In our heat sealer an air cylinder pushes a yoke down, and two vertical rods, 266 mm apart, pull the crossbeam after it. Please design the rod.

With the yoke's top face as zero, the beam's underside is 220 mm above it. Both have a 16 mm H7 recess, 5 mm deep, with a 9 mm screw hole through its floor. In between, the rod runs in two 16 mm ball bushes with wipers; it is pushed through them at assembly. The stroke is 10.6 mm, up to 300 times an hour.

The cylinder's 880 N is shared, so each rod pulls 440 N. The seam lies 7 mm ahead of the rods and adds 853 x 7 / 2 = 3,000 N·mm of bending. The beam has to stay level along a 200 mm seam. We build 600 rods a year, for indoor machines that are wiped with alcohol.

Steel balls roll on this rod, so its surface must be hard, round and 16 mm to a close fit. Hardened, ground and chromed shafting is sold that way. Only the ends need work, and the chrome protects the steel where paint can't be used.

The length is 220 + 2 x 5 = 230 mm, so that the rod fills both recesses. They hold it in line, and their floors set the distance between yoke and beam. Both ends are therefore faced: a difference in length between the two rods would tilt the beam.

Each end has an M8 thread, 16 mm deep, in the soft core. At this hollow end the pull gives 440 / 151 mm² = 3 MPa and the bending 3,000 / 377 mm³ = 8 MPa, so the bushes decide the diameter and not strength.

A 1 mm chamfer leads the rod past wipers and balls, and into the recesses.

The model, in build123d:

```python
"""Guide rod; z = 0 is its lower end, 5 mm below the yoke's top face."""

from build123d import *

PITCH = {3: 0.5, 4: 0.7, 5: 0.8, 6: 1, 8: 1.25, 10: 1.5, 12: 1.75}
FOOT_H = 20
CAB_H = 186
DECK_T = 15
Z_UNDER = FOOT_H + CAB_H
Z_DECK = Z_UNDER + DECK_T
JAW_H = 22
RIB_H = 2
MICA_T, LOWER_PLIES, UPPER_PLIES = 3, 5, 3  # the insulators are stacked from board thin enough for the laser
LOWER_MICA_T, UPPER_MICA_T = LOWER_PLIES * MICA_T, UPPER_PLIES * MICA_T
LOWER_HOLDER_T = 10
UPPER_HOLDER_T = 12
STRIP_H = 3
Z_LOWER_JAW = Z_DECK + LOWER_HOLDER_T + LOWER_MICA_T
Z_SEAL = Z_LOWER_JAW + JAW_H + RIB_H
Z_UPPER_JAW = Z_SEAL + STRIP_H + JAW_H
Z_UPPER_HOLDER = Z_UPPER_JAW + UPPER_MICA_T
Z_BEAM = Z_UPPER_HOLDER + UPPER_HOLDER_T
STROKE = 10  # takes a pouch's edge with its tabs, and keeps the opening under a finger's 12
ROD_D, ROD_SPIGOT, ROD_THREAD, ROD_CHAMFER = 16, 5, 16, 1  # LM16 shafting, h6
CYL_L = 70
CYL_NOSE = 7
YOKE_H = 30
STUD_NECK = 23
Z_PISTON = Z_UNDER - CYL_L - CYL_NOSE - STROKE
Z_YOKE = Z_PISTON - STUD_NECK - YOKE_H
ROD_L = Z_BEAM - Z_YOKE - YOKE_H + 2 * ROD_SPIGOT
LOW = (Align.CENTER, Align.CENTER, Align.MIN)
HIGH = (Align.CENTER, Align.CENTER, Align.MAX)
UP, DOWN = Rot(0, 0, 0), Rot(180, 0, 0)


def at(x, y, z, facing=UP, turn=0):
    return Pos(x, y, z) * facing * Rot(0, 0, turn)


def disc(d, z0, z1, mode=Mode.ADD):
    with Locations((0, 0, z0)):
        Cylinder(d / 2, z1 - z0, align=LOW, mode=mode)


def bore(d, depth):
    Cylinder(d / 2, depth, align=HIGH, mode=Mode.SUBTRACT)


def counterbore(d, depth, sink_d, sink):
    bore(d, depth)
    bore(sink_d, sink)


def tap_drill(d):
    return round(d - PITCH[d], 1)


def pilot_depth(d, depth):
    """A blind hole is drilled three pitches deeper than its thread."""
    return depth + 3 * PITCH[d]


def blind_thread(d, depth):
    counterbore(tap_drill(d), pilot_depth(d, depth), d, depth)


with BuildPart() as rod:
    disc(ROD_D, 0, ROD_L)
    chamfer(rod.edges().filter_by(GeomType.CIRCLE), ROD_CHAMFER)
    with Locations(at(0, 0, ROD_L), at(0, 0, 0, DOWN)):
        blind_thread(8, ROD_THREAD)

result = rod.part
```
